On the white front of a home battery, a lit ring round the charge display shows its status. The ring needs a surround.

- Datum: centre of the ring, on the painted steel front.
- The ring is translucent white plastic, 102 mm high and 19 mm wide with fully rounded ends. It stands 1.5 mm proud, through an opening of 102.5 x 19.5 mm.
- The surround guards the ring's standing edge against knocks, and stops its light from spilling sideways over the white paint.
- It stands no higher than the ring.
- The front round the opening is flat. No more holes may be made in it, as the cabinet is IP65.
- It gets brushed past and wiped clean in garages and utility rooms.
- 10,000 a year are needed.

Black PC blocks the ring's sideways light and takes knocks. The surround is a thin closed loop with a rounded edge, wanted 10,000 times a year, so it is injection moulded. It is bonded to the paint, which needs no holes.

It is 1.5 mm high, level with the ring, so nothing catches on the ring's edge. The inside is 102.5 x 19.5 mm, the same as the opening in the steel, and leaves 0.25 mm round the ring.

The outside is 111 x 25 mm, also with rounded ends. The band is 2.75 mm wide along the sides and round the top. At the bottom it widens to 5.75 mm, where the gate sits at the back, out of sight. The outer front edge is rounded to 0.8 mm, so that a cloth or sleeve slides over it.

The part in OpenSCAD (millimetres):

```openscad
// Charge bezel. Y points up, and z = 0 lies on the painted front.
// The origin is the middle of the outside, 1.5 mm below the ring's centre.

$fn = 96;

CHARGE_W = 25;
CHARGE_L = 111;
CHARGE_PROUD = 1.5;
CHARGE_FILLET = 0.8;
RING_W = 19;
RING_L = 102;
RING_Y = 1.5;
RING_PLAY = 0.5;

eps = 0.01;

// Slot along y, by its overall length and width
module slot(length, width) {
    hull()
        for (side = [-1, 1])
            translate([0, side * (length - width) / 2])
                circle(d = width);
}

// Disc with a rounded top edge
module rounded_disc(r, h, fillet) {
    rotate_extrude()
        polygon(concat(
            [[0, 0], [r, 0]],
            [for (i = [0 : 16])
                let (a = i * 90 / 16)
                [r - fillet + fillet * cos(a), h - fillet + fillet * sin(a)]],
            [[0, h]]
        ));
}

difference() {
    hull()
        for (side = [-1, 1])
            translate([0, side * (CHARGE_L - CHARGE_W) / 2, 0])
                rounded_disc(CHARGE_W / 2, CHARGE_PROUD, CHARGE_FILLET);

    translate([0, RING_Y, -eps])
        linear_extrude(CHARGE_PROUD + 2 * eps)
            slot(RING_L + RING_PLAY, RING_W + RING_PLAY);
}
```
